The aileron servo of the right wing sits in a window in the wing's upper side. We want a lid that crews can take off to change the servo. x runs outward from the window's inner edge, y from the leading edge, z up from the wing's flat underside.

- The window is 38 mm in x and runs from y 57 to 107, with 2 mm corners. A ledge lies 1.5 mm below the wing's surface.
- That surface curves from z 17.9 at the front to 12.8 at the rear, with a radius of 365 mm.
- The servo has two lugs, 1.5 mm thick and not yet held down, with top faces at z 7.35. M2 inserts lie under them at x 16.3, y 63.5 and 100.5.
- Its arm, 1.6 mm thick, turns ±20° in the plane x 33 about y 90, z 6.6. It must reach out through the lid. Outside, 12 mm from its axis, it carries the push rod's clevis, 5 mm wide in x and 4 mm deep.
- Stall torque is 0.5 N m about the x axis.
- 200 a year.

The same two screws can shut the lid and hold the servo. Two posts of 6.4 mm reach down from the lid and press the lugs onto the frame. Stall torque over the 37 mm between the lugs is 13.5 N at each, which an M2 screw holds easily.

A screw from the surface would have to be long, so each post has a 4.4 mm well down to z 9. That leaves 1.65 mm of nylon under the head, and a 6 mm screw then reaches nearly 3 mm into its insert.

The lid is 1.2 mm thick, follows the wing's curve and lies flush with it, with 0.2 mm of play all round. A slot 6 by 20 mm clears the arm by 2.2 on each side.

The clevis sets the slot's width. With the arm 20° forward, it would pass only 0.05 mm above the edges of a 3 mm slot. Paint and sintering can use that up, and a clevis that rubs can jam the aileron. A slot of 6 mm leaves the clevis 0.5 on each side, and the lid a rim of 1.8 outside the slot.

The posts set the lid's thickness. At 1.5 mm, they would meet the lugs just as the lid meets its ledge. Sintered heights vary by some 0.2 mm, so the ledge could stop the lid first and leave the servo loose. At 1.2 mm the lid stays 0.3 above the ledge, so the posts land first.

Curved plate and deep posts in one light piece suit sintered PA12. The outside is painted, with the seats masked.

CAD program (build123d, mm):

```python
"""Right servo cover, mirrored from the left one.

Here x runs from the aircraft's middle towards the left wing: the window's inner edge lies at x -403, and outward is -x. y and z are as in the brief.
"""

from functools import cache
from math import cos, radians, sin
from build123d import *

GAP = 0.2
CHORD = 160
BEND_FLAT = 0.6
WING_ARCS = [(100, 6), (12, 19), (2.2, 105), (20, 22), (50, 16), (110, 12), (365, 13)]  # radius and angle, from the underside round the nose
SPAR = (46, 9)
SERVO_FRAME_X = (400, 444)
WINDOW_X, WINDOW_Y = (403, 441), (57, 107)
WING_SERVO, WING_SERVO_LUGS, LUG_DEPTH = (432.3, 90, 6.6), (-26.5, 10.5), 13
ARM_PLANE = 3.7
TAB_T = 1.5
ALONG_X = Vector(1, 0, 0)
ALONG_Z = Vector(0, 0, 1)
CUT, KEEP = Mode.SUBTRACT, Mode.INTERSECT
ON_BASE = (Align.CENTER, Align.CENTER, Align.MIN)


def block(x, y, z, mode=Mode.ADD):
    """A box between two values on each axis."""
    with Locations([(sum(x) / 2, sum(y) / 2, sum(z) / 2)]):
        Box(abs(x[1] - x[0]), abs(y[1] - y[0]), abs(z[1] - z[0]), mode=mode)


def about(middle, size):
    return middle - size / 2, middle + size / 2


def boss(starts, way, d, length, mode=Mode.ADD):
    with Locations([Plane(Vector(start), z_dir=way) for start in starts]):
        Cylinder(d / 2, length, align=ON_BASE, mode=mode)


def hole(starts, way, d, depth, lead=0):
    """Flat-ended holes, with a lead-in or countersink of 90 degrees."""
    boss(starts, way, d, depth, CUT)
    if lead:
        with Locations([Plane(Vector(start), z_dir=way) for start in starts]):
            Cone(d / 2 + lead, d / 2, lead, align=ON_BASE, mode=CUT)


def wing_arcs(inset=0):
    """Start, middle and end of each arc of the section, inset from the outside."""
    arcs, point, heading, nose = [], Vector(0, 0), 0, 0
    outward = lambda angle: Vector(-sin(radians(angle)), -cos(radians(angle)))
    for radius, angle in WING_ARCS:
        centre = point - outward(heading) * radius
        arcs.append([centre + outward(heading + angle * share) * (radius - inset) for share in (0, 0.5, 1)])
        if heading < 90 < heading + angle:
            nose = centre.X - radius
        heading += angle
        point = centre + outward(heading) * radius + outward(heading + 90) * BEND_FLAT
    return [[p - Vector(nose, 0) for p in arc] for arc in arcs]


def wing_back(y, inset=0):
    """A point of the straight run from the last arc to the trailing edge."""
    start, fall = wing_arcs(inset)[-1][-1], radians(sum(angle for _, angle in WING_ARCS) - 180)
    return start + Vector(cos(fall), -sin(fall)) * ((y - start.X) / cos(fall))


def wing_line(inset, end):
    arcs = wing_arcs(inset)
    with BuildLine() as line:
        last = (end, inset)
        for arc in arcs:
            Line(last, arc[0])
            ThreePointArc(*arc)
            last = arc[-1]
        Line(last, wing_back(end, inset))
    return line.line


def wing_section(x, inset, end=CHORD - 5, y=None):
    """The section at x, inset from the outside; y keeps a stretch of the chord."""
    with BuildSketch(Plane.YZ.offset(x)) as section:
        with BuildLine():
            add(wing_line(inset, end))
            Line((end, inset), wing_back(end, inset))
        make_face()
        if y:
            with Locations((sum(y) / 2, 0)):
                Rectangle(y[1] - y[0], CHORD, mode=KEEP)
    return section.sketch


def wing_prism(x, inset, end=CHORD - 5, y=None, mode=Mode.ADD):
    extrude(wing_section(x[0], inset, end, y), x[1] - x[0], dir=ALONG_X, mode=mode)


def servo_window(inset=0):
    with BuildSketch(Plane.XY.offset(SPAR[1])) as window:
        with Locations((sum(WINDOW_X) / 2, sum(WINDOW_Y) / 2)):
            RectangleRounded(WINDOW_X[1] - WINDOW_X[0] - 2 * inset, WINDOW_Y[1] - WINDOW_Y[0] - 2 * inset, 2)
    return window.sketch


WING_LUGS = [(WING_SERVO[0] - LUG_DEPTH, WING_SERVO[1] + y) for y in WING_SERVO_LUGS]
LUG_Z, COVER_T, COVER_SCREW_Z = about(WING_SERVO[2], TAB_T), 1.2, 9  # the cover stays 0.3 above its ledge, so that the posts land first


@cache
def make_left_servo_cover():
    """Its two posts press the servo's lugs onto the frame."""
    with BuildPart() as part:
        extrude(servo_window(GAP), 12)
        wing_prism(SERVO_FRAME_X, COVER_T, 140, mode=CUT)
        boss([(x, y, LUG_Z[1]) for x, y in WING_LUGS], ALONG_Z, 6.4, 12)
        wing_prism(SERVO_FRAME_X, 0, mode=KEEP)
        hole([(x, y, COVER_SCREW_Z) for x, y in WING_LUGS], ALONG_Z, 4.4, 12)
        hole(WING_LUGS, ALONG_Z, 2.3, 12)
        block(about(WING_SERVO[0] + ARM_PLANE, 6), about(WING_SERVO[1], 20), (0, 20), CUT)  # clears the arm and the rod's clevis
    return part.part


piece = make_left_servo_cover()

with BuildPart() as part:
    add(piece)
    mirror(about=Plane.YZ, mode=Mode.REPLACE)

result = part.part
```
